Two white headlights sit in the nose of a toy quadcopter, and I'd like you to design the clear piece in front of each lamp.

It lies in a round bore of 10.1 mm, half in the upper shell and half in the lower, so it is dropped in before the shells close. The lamp is a standard 3 mm LED: body 3.0, flange 3.8 across and 1 thick, 5.2 long overall, two leads out of the back. It is glued in. Under the bore runs a deck, 1 mm thick, its top 5 mm below the bore's axis, with a slot 4.4 wide and 1.2 long. The nose's skin is about 8 mm ahead of that slot.

Nothing else holds the piece, so it must neither turn nor slide out when the nose hits a chair leg. Yearly need: 200,000.

The slot in the deck is the only thing that can locate this piece, so a key 4.2 mm wide and 1 thick hangs from its back edge and reaches 5.7 below the axis. That is 0.7 mm into the deck, enough to stop both turning and sliding once the shells are closed.

The body is a 9.8 mm bullet, 11.3 long, with 0.15 mm all round in the bore. It ends in a shoulder and a smaller rounded dome about 2 mm ahead of the nose, where it will meet chair legs. I choose polycarbonate because it is clear and takes knocks.

From the back, a 7.6 mm pocket 4.5 deep leaves room for the leads and keeps the wall near 1.1 mm. Its floor seats the LED's flange. A bore for the body goes on to 9.3, narrowing with its draft from 3.1 mm to 3.0, and leaves 2 mm of plastic in front. Where the LED's round end begins, about 7.2 deep, the bore is 3.05 mm, so a 3.0 body has only 0.05 mm to spare. If the LED's data sheet allows a thicker body, the core pin must grow by as much before it is cut. Everything draws along the axis, so a plain two-part mould makes it.

The model, in CadQuery:

```python
"""Headlight lens. A bullet lens with a pocket for its lamp; its back lies on z = 0. The bore's axis is z, which points to the nose; y is up."""

from math import radians, tan
import cadquery as cq

WALL = 1.0
DRAFT = 1.0
LENS_R = 4.9
LENS_FRONT = -41.8
LENS_BACK = -30.5
LENS_FLANGE = 5.7
LENS_DOME = (3.7, 2)  # radius and height of the dome that stands on a lens's shoulder


def lean(height, draft=DRAFT):
    return abs(height) * tan(radians(draft))


def peg(height, d, draft=DRAFT):
    """A round core pin, d across at z = 0 and narrowing upward."""
    return cq.Solid.makeCone(d / 2, d / 2 - lean(height, draft), height)


def turned(points, radii=()):
    """A profile (r, z) revolved about z; radii: (number of the corner, fillet)."""
    profile = cq.Sketch().polygon([*points, points[0]])
    for k, radius in radii:
        corner = cq.selectors.NearestToPointSelector((*points[k], 0))
        profile = profile.reset().vertices(corner).fillet(radius)
    return cq.Workplane("XZ").placeSketch(profile.reset()).revolve(360, (0, 0, 0), (0, 1, 0))


length = LENS_BACK - LENS_FRONT
r, high = LENS_DOME
lens = turned(
    [
        (0, 0),
        (LENS_R, 0),
        (LENS_R, WALL),
        (LENS_R - lean(length), length - high),
        (r, length - high),
        (r - 0.6, length),
        (0, length),
    ],
    [(3, 0.7), (5, 2.2)],
)

# key into the deck
key = (
    cq.Workplane("XY")
    .center(0, -LENS_R + 0.6)
    .rect(4.2, 2 * (LENS_FLANGE - LENS_R + 0.6))
    .extrude(WALL)
)

result = lens.union(key).cut(cq.Workplane(obj=peg(4.5, 7.6, 2))).cut(cq.Workplane(obj=peg(9.3, 3.2, 0.6)))
```
